- Sits between the turning hub of a vacuum lifter and the arm that carries the suction plate. Ten a year.
- Datum: the turning axis.
- Hub side: spigot 79.96 mm, 2.9 mm high. Six M8 threads on a 170 mm circle, the first at 30 degrees. One 6 mm dowel stands out 10 mm, 70 mm from the axis at 0 degrees.
- Arm side: a bar end of 40 x 80 mm, its long side along 90 degrees, with M8 threads at ±10 and ±28 mm and two 6 mm dowels at ±15 mm along its long side, standing out 10 mm.
- Arm and flange are joined first, then go onto the hub from the front.
- Vacuum passes on the axis through 6 mm. The arm's joint is sealed by a 9 x 2 mm O-ring in this piece, the hub's by a like ring in the spigot's face, which presses on the floor of this piece's recess.
- Load: 0.6 kN, 320 mm along the arm; 400 N m of turning moment at the drive's peak.

Two screw patterns from opposite sides decide the shape. The arm's four screws enter from behind, with their heads sunk in the hub's recess. The six hub screws enter from the front, outside the arm.

The recess is 80 mm wide and 3 mm deep, and alone centres the flange. The hub's dowel therefore enters a radial slot, 6.04 mm wide and 8 mm long. It sets the angle without fighting the spigot.

At 16 mm thick, 13 mm remain under the recess. A countersink takes 4.5 mm of that, so 8.5 mm stays under each arm screw's head. The diameter of 205 mm leaves about 8.5 mm outside the hub screws' heads.

Six M8 screws at 10 kN carry 60 kN x 0.12 x 85 mm = 610 N m by friction, against the 400 N m peak.

The arm's joint is weaker. Its four screws lie 29.7 mm from the axis, and at 10 kN carry only 40 kN x 0.12 x 29.7 mm = 143 N m. At the peak its two dowels, 30 mm apart, must take the other 257 N m: 8.6 kN each, or 300 MPa in shear, at which the soft pins now chosen can yield. They must be changed before the arm is fitted: the arm's designer is asked to press in through-hardened ones to ISO 8734, of the same 6 x 20 mm, which stand more than twice that. The dowels' holes then bear 8.6 kN / (6 x 10 mm) = 143 MPa, which 6061-T6 stands.

The disc is turned from 6061-T6, with the O-ring's seat in its front; holes and slot are milled from both sides.

CAD program (CadQuery, mm):

```python
"""Hub flange."""

import cadquery as cq

CLEARANCE = {3: 3.4, 4: 4.5, 5: 5.5, 6: 6.6, 8: 9, 10: 11, 12: 13.5}  # ISO 273
SUNK_HEAD = 2.24  # ISO 10642: head over thread
FIT = 0.04
TIGHT = 0.02
RING_BORE, RING_CORD, RING_SEAT = 9, 2, 1.5  # O-rings of the vacuum passage, ISO 3601
PASSAGE = 6

DOWEL_D = 6
DOWEL_L = 20
HUB_PILOT = 80
HUB_PILOT_H = 3
RING_D = RING_BORE + 2 * RING_CORD
FLANGE_D, FLANGE_T, FLANGE_PCD = 205, 16, 170
EDGE = 1
CLOCK_SLOT = (DOWEL_D + 2, DOWEL_D + FIT, DOWEL_L / 2 + 1)  # length, width, depth
CLOCK_AT = (70, 0)  # a dowel clocks the flange on the hub
ARM_SCREWS, ARM_DOWELS = (10, 28), [(0, s * 15) for s in (-1, 1)]  # from behind the flange
SCREW = 8

PROFILE = [  # (radius, z)
    (FLANGE_D / 2 - EDGE, 0),
    (FLANGE_D / 2, EDGE),
    (FLANGE_D / 2, FLANGE_T - EDGE),
    (FLANGE_D / 2 - EDGE, FLANGE_T),
    (RING_D / 2, FLANGE_T),
    (RING_D / 2, FLANGE_T - RING_SEAT),
    (PASSAGE / 2, FLANGE_T - RING_SEAT),
    (PASSAGE / 2, HUB_PILOT_H),
    (HUB_PILOT / 2, HUB_PILOT_H),
    (HUB_PILOT / 2, EDGE),
    (HUB_PILOT / 2 + EDGE, 0),
]

front = cq.Workplane("XY", origin=(0, 0, FLANGE_T))
pilot_floor = cq.Workplane(cq.Plane((0, 0, HUB_PILOT_H), (1, 0, 0), (0, 0, -1)))

flange = cq.Workplane("XZ").polyline(PROFILE).close().revolve(360, (0, 0), (0, 1))

# Flange screws, sunk in the front
flange = (
    flange.copyWorkplane(front)
    .polarArray(FLANGE_PCD / 2, 30, 360, 6)
    .cskHole(CLEARANCE[SCREW], SUNK_HEAD * SCREW, 90)
)

# Arm screws, sunk in the floor of the pilot
flange = (
    flange.copyWorkplane(pilot_floor)
    .rarray(2 * ARM_SCREWS[0], 2 * ARM_SCREWS[1], 2, 2)
    .cskHole(CLEARANCE[SCREW], SUNK_HEAD * SCREW, 90)
)

# The arm's dowels must be through-hardened: at the drive's peak each carries 8.6 kN
flange = flange.copyWorkplane(front).pushPoints(ARM_DOWELS).hole(DOWEL_D + TIGHT)

# the pilot alone centres the flange, so the hub's dowel stands in a radial slot
clock_slot = (
    cq.Workplane("XY")
    .center(*CLOCK_AT)
    .slot2D(*CLOCK_SLOT[:2])
    .extrude(CLOCK_SLOT[2])
)

result = flange.cut(clock_slot)
```
